Design the piece that carries torque from a strain wave gear's cup to a robot's first link. Datum: the output bearing's link-side face, z positive toward the link.
- Bearing: bore 40, from z = 0 to −10; its inner ring is clamped against this piece.
- Clamp ring: lies on the bearing's far face and reaches 2 mm into its bore, to z = −8. A friction shim 0.15 thick goes between it and this piece.
- Gear cup: output face at z = −16, centring bore 16, eight M3 screws on 24 mm, which reach to z = −1.8.
- Seal lip on 50 mm, between z = 1.5 and 5.5.
- Link: face at z = 17, pilot bore 20; eight M4 screws on 38 mm, reaching 8.5 in; a 3 mm dowel midway between two of them.
- Loads: 56 N m of torque, 168 N m of tilt, 5.5 kN sideways in a crash.
- 1,500 a year.

Bearing seat, seal track and both pilots have to run true together, so this is one turned piece, ground on its seats. I use 42CrMo4 because short M3 and M4 threads carry the whole joint.

The main body is 50 mm across and 17 long: the seal runs on it, and its end is the link's seat. A 19.96 pilot, 2.5 high, centres the link. The reamed dowel hole, 2.98 wide and 4.5 deep, sets its angle.

On the gear side a 40 mm hub enters the bearing. It stops at z = −7.82, so with the shim in place 0.03 mm stays open below the clamp ring. The screws close that gap, and so grip the inner ring and the shim together. The hub is faced to suit its bearing. From it a 15.99 spigot runs on to z = −18 and centres the cup.

The M3 threads are 7 deep and the M4 threads 10. They start from opposite ends and don't meet.

The part in OpenSCAD (millimetres):

```openscad
// Shoulder output flange. Here z = 0 is the seat of the gear's circular spline, and z points to the motor: the brief's z = 0 lies at -37.3, and its z runs the other way.

$fn = 96;

FIT = 0.04;
SLIP = 0.02;
EDGE = 0.5;
REGISTER = 0.01;
PITCH = [[3, 0.5], [4, 0.7]];
eps = 0.01;

CLAMP_SUNK = 2;
CUP_THREAD = 7;
OUTPUT_PILOT_HIGH = 2.5;
DOWEL = 3;
SHIM = 0.15;  // friction shims carry the torque across the clamp ring; the hub is faced to suit its bearing
CLAMP_NIP = 0.03;

// flexspline: output face, bore, bolt circle, screws
cup_z = -21.3;
boss_bore = 16;
cup_pcd = 24;
cup_screws = 8;

bearing_bore = 40;
bearing_width = 10;
clamp_t = 6;

// output flange: diameter, thickness, pilot, bolt circle, screws, thread depth
output = 50;
output_t = 17;
output_pilot = 20;
output_pcd = 38;
output_screws = 8;
output_thread = 10;

clamp_z = cup_z - clamp_t;  // upper face of the crossed roller bearing
bearing_z = clamp_z - bearing_width;  // and its lower face
face = bearing_z - output_t;
hub = clamp_z - CLAMP_SUNK - SHIM - CLAMP_NIP;  // end of the output flange's hub
pilot = output_pilot - FIT;
spigot = boss_bore - REGISTER;

// Places on a bolt circle.
module ring(pcd, count, start = 0) {
    for (k = [0 : count - 1])
        rotate([0, 0, start + 360 * k / count])
            translate([pcd / 2, 0, 0])
                children();
}

function point(c) = [c[0] / 2, c[1]];
function toward(p, q, size) = p + size * (q - p) / norm(q - p);

// A body of revolution from the corners of its half section: diameter, height, and a chamfer where there is one.
module turned(corners) {
    n = len(corners);
    rotate_extrude()
        polygon([
            for (i = [0 : n - 1])
                let (c = corners[i],
                     p = point(c),
                     before = point(corners[(i + n - 1) % n]),
                     after = point(corners[(i + 1) % n]))
                each len(c) > 2
                    ? [toward(p, before, c[2]), toward(p, after, c[2])]
                    : [p]
        ]);
}

// A hole that goes up from z = 0.
module drill(d, depth) {
    translate([0, 0, -eps])
        cylinder(d = d, h = depth + eps);
}

// A blind thread, with its core drilled two pitches deeper.
module tapped(screw, depth) {
    pitch = lookup(screw, PITCH);
    drill(screw, depth);
    drill(screw - pitch, depth + 2 * pitch);
}

module output_flange_holes() {
    // cup
    translate([0, 0, hub])
        mirror([0, 0, 1])
            ring(cup_pcd, cup_screws, 180 / cup_screws)
                tapped(3, CUP_THREAD);

    translate([0, 0, face]) {
        // link
        ring(output_pcd, output_screws)
            tapped(4, output_thread);

        // dowel
        ring(output_pcd, 1, 180 / output_screws)
            drill(DOWEL - SLIP, 4.5);
    }
}

difference() {
    turned([
        [0, face - OUTPUT_PILOT_HIGH],
        [pilot, face - OUTPUT_PILOT_HIGH, EDGE],
        [pilot, face],
        [output, face, 0.3],
        [output, bearing_z, 0.8],
        [bearing_bore, bearing_z],
        [bearing_bore, hub, 0.3],
        [spigot, hub],
        [spigot, cup_z + 2, EDGE],
        [0, cup_z + 2]
    ]);
    output_flange_holes();
}
```
